Under a cargo drone a member runs across from leg to leg and carries two rails, from which the load hangs. Datum: its middle; x along it, y toward the drone's nearer end, z up.

- The legs are 25 mm tubes whose axes it would meet at x ±191.9 mm.
- Moulded clamps at the legs and rails hold a 20 mm round. Each has pegs of 4.6 mm, 2 mm long, from both sides.
- Rail clamps: at x ±97 mm, pegs vertical.
- Leg clamps: at x ±165.9 mm, pegs along a line 18.2° above y.
- Each rail pulls down with 123 N in hover, and twice that at full thrust.
- 600 a year; rain, mud and fertiliser dust.

The clamps fix the outside at 20 mm, so the wall is what I choose. A drawn 6061 tube with a 1.5 mm wall, sawn and drilled, is enough.

At full thrust the bending moment at a rail is 245 N x 95 mm = 23 N m. The peg holes go through top and bottom there, where the stress is highest, and leave about 247 mm³. That gives 94 MPa, well inside what 6061-T6 bears.

The tube is 354 mm long and ends 15 mm short of the legs' axes, so it clears the tubes. All holes are 5 mm for the 4.6 mm pegs, and go through both walls because the pegs come from both sides. The outer pair is drilled at 18.2° to the level, so it must be clocked to the inner pair in one jig. Anodising protects it from the fertiliser.

The model, in CadQuery:

```python
"""Cross tie."""

import math
import cadquery as cq


def sin(angle):
    return math.sin(math.radians(angle))


def cos(angle):
    return math.cos(math.radians(angle))


AXIS_Z = 560
BEAM_H = 60
RAKE = 18
LEG_TOP = cq.Vector(152.5, 160, AXIS_Z - BEAM_H / 2)
SKID_X = 229
BOOT_D = 42
SPLAY = math.degrees(math.atan2(SKID_X - LEG_TOP.x, LEG_TOP.z - BOOT_D / 2))
LEG_WAY = cq.Vector(cos(RAKE) * sin(SPLAY), sin(RAKE), -cos(RAKE) * cos(SPLAY))
TIE_D = 20
TIE_WALL = 1.5
TIE_Z = 268
RAIL_X = 97
TIE_AT = LEG_TOP + LEG_WAY * ((TIE_Z - LEG_TOP.z) / LEG_WAY.z)
TIE_HALF = round(TIE_AT.x - 15)
PEG_HOLE = 5
PEG_INSET = 10
LEG_TEE_BRANCH = 36


def tube(d, bore, length):
    return (
        cq.Workplane("YZ")
        .workplane(offset=-length / 2)
        .circle(d / 2)
        .circle(bore / 2)
        .extrude(length)
    )


def across_tie(x, out, d):
    """A pair of pins at x and -x, right through the tie along out."""
    return (
        cq.Workplane(cq.Plane(origin=(0, 0, 0), xDir=(1, 0, 0), normal=out))
        .workplane(offset=-TIE_D)
        .pushPoints([(x, 0), (-x, 0)])
        .circle(d / 2)
        .extrude(2 * TIE_D)
    )


UP = cq.Vector(0, 0, 1)
PEG_OUT = cq.Vector(1, 0, 0).cross(LEG_WAY).normalized()

tie = (
    tube(TIE_D, TIE_D - 2 * TIE_WALL, 2 * TIE_HALF)
    .cut(across_tie(RAIL_X, UP, PEG_HOLE))
    .cut(across_tie(TIE_AT.x - LEG_TEE_BRANCH + PEG_INSET, PEG_OUT, PEG_HOLE))
)

result = tie
```
